This part closes the lower end of a coffee brewer's round water tank.

- It is welded edge to edge to a stainless tube, 130 mm outside and 128 mm inside. That edge is the datum.
- The electric element reaches 8.3 mm below the edge, within 45 mm of the axis. At least 5 mm of water must stay under it.
- There is 66 mm free below the edge.
- 311 mm of water stands on the floor, at up to 100 °C. The tank is vented.
- Scale settles here, so there should be no sharp inside corner.
- The shop has no deep-drawing press.
- 3,000 a year; drinking water.

A flat disk welded at the corner would put the weld in the very place where scale collects. A shallow dish moves it up the wall, and can be spun over a mandrel without a drawing press. It is 1 mm 304, to match the tube at the weld.

The dish is 130 mm outside and 16 mm high. Its floor lies 15 mm below the weld, which leaves 6.7 mm of water under the element. The inside corner has an 8 mm radius, easy to spin and to rinse. Above it 7 mm of straight wall remain, so the edge meets the tube squarely.

The floor can stay flat. The water presses with 0.003 MPa, and even with an edge free to turn the stress is 1.24 × 0.003 × 56² = 12 MPa.

The part in FreeCAD (millimetres):

```python
"""Tank bottom, from its underside at z = 0; the welded edge, the brief's datum, is at z = 16."""

import FreeCAD as App
import Part
from FreeCAD import Vector

T = 1
TANK_R = 65
DISH_H = 16
DISH_R = 8


def rounded_cylinder(radius, z, fillet):
    """Cylinder from z up to the welded edge, with its bottom edge rounded."""
    body = Part.makeCylinder(radius, DISH_H - z, Vector(0, 0, z))
    bottom = [e for e in body.Edges if e.BoundBox.ZMax < DISH_H / 2]
    return body.makeFillet(fillet, bottom)


outer = rounded_cylinder(TANK_R, 0, DISH_R + T)
inner = rounded_cylinder(TANK_R - T, T, DISH_R)
dish = outer.cut(inner)

result = dish
Part.show(result)
```
